A floor-standing switch cabinet for a dusty plant room needs its underside closed, 300 times a year, with as large a way in for power cables as its neighbours allow. The cabinet's steel frame stands on this part with a foot outline of 788 x 772 mm, and four M12 studs, at ±372 mm across and ±364 mm in depth from the frame's centre, pass through it to the skids below, each corner bearing a quarter of 250 kg. A removable cable-entry plate lies above it on a foam ring 10 mm wide and 556 x 436 mm outside, centred 50 mm behind the frame's centre, and is held by eight closed-end M6 blind rivet nuts with 9 mm shanks, set round the ring at 0 and ±288 mm across and 0 and ±228 mm in depth from the ring's centre.

The floor closes the frame and gives the foam ring a flat seat; the corner loads pass straight through it into the skids. Flat 1.5 mm DC01 sheet is enough, laser cut, welded under the frame and powder coated.

The outline equals the frame's foot, 788 x 772 mm, so the edges can be welded all round and nothing sticks out.

The cable opening is 520 x 400 mm with 10 mm corner radii. The foam's inner edge measures 536 x 416 mm, so 8 mm of sheet remains inside it on every side. That margin takes up a ring stuck on slightly out of place.

The four corner holes are 13.5 mm for the M12 studs, which leaves 0.75 mm all round for the scatter of a welded frame. The eight rivet nuts get 9 mm holes outside the foam, where the floor parts the cabinet's inside from the plant room. The foam doesn't seal these holes. The nuts do, with shanks that swell tight in the sheet and closed ends, so open-ended nuts must not be used here.

CAD program (CadQuery, mm):

```python
"""Floor."""

import cadquery as cq

CLEAR = {3: 3.4, 4: 4.5, 5: 5.5, 6: 6.6, 8: 9, 10: 11, 12: 13.5}
SHEET = 1.5  # thickness of floor and frame, and the frame's inner bend radius
FRAME_X, FRAME_Y = 394, 386  # half width and half depth
EYE_X = 372
EYE_Y = 364
GLAND_W = 600
GLAND_D = 480
GLAND_Y = -50
RIVET_NUT_HOLE = 9

GLAND_SCREWS = [(a * (GLAND_W / 2 - 12), b * (GLAND_D / 2 - 12)) for a in (1, 0, -1) for b in (1, 0, -1) if a or b]
CORNERS = [(a * EYE_X, b * EYE_Y) for b in (-1, 1) for a in (-1, 1)]

opening = (
    cq.Workplane("XY", origin=(0, GLAND_Y, 0))
    .rect(GLAND_W - 80, GLAND_D - 80)
    .extrude(SHEET)
    .edges("|Z")
    .fillet(10)
)

floor = (
    cq.Workplane("XY")
    .rect(2 * FRAME_X, 2 * FRAME_Y)
    .extrude(SHEET)
    .edges("|Z")
    .fillet(2 * SHEET)
    .cut(opening)
    .faces(">Z")
    .workplane(origin=(0, 0, 0))
    .pushPoints(CORNERS)
    .hole(CLEAR[12])
    .faces(">Z")
    .workplane(origin=(0, GLAND_Y, 0))
    .pushPoints(GLAND_SCREWS)
    .hole(RIVET_NUT_HOLE)
)

result = floor
```
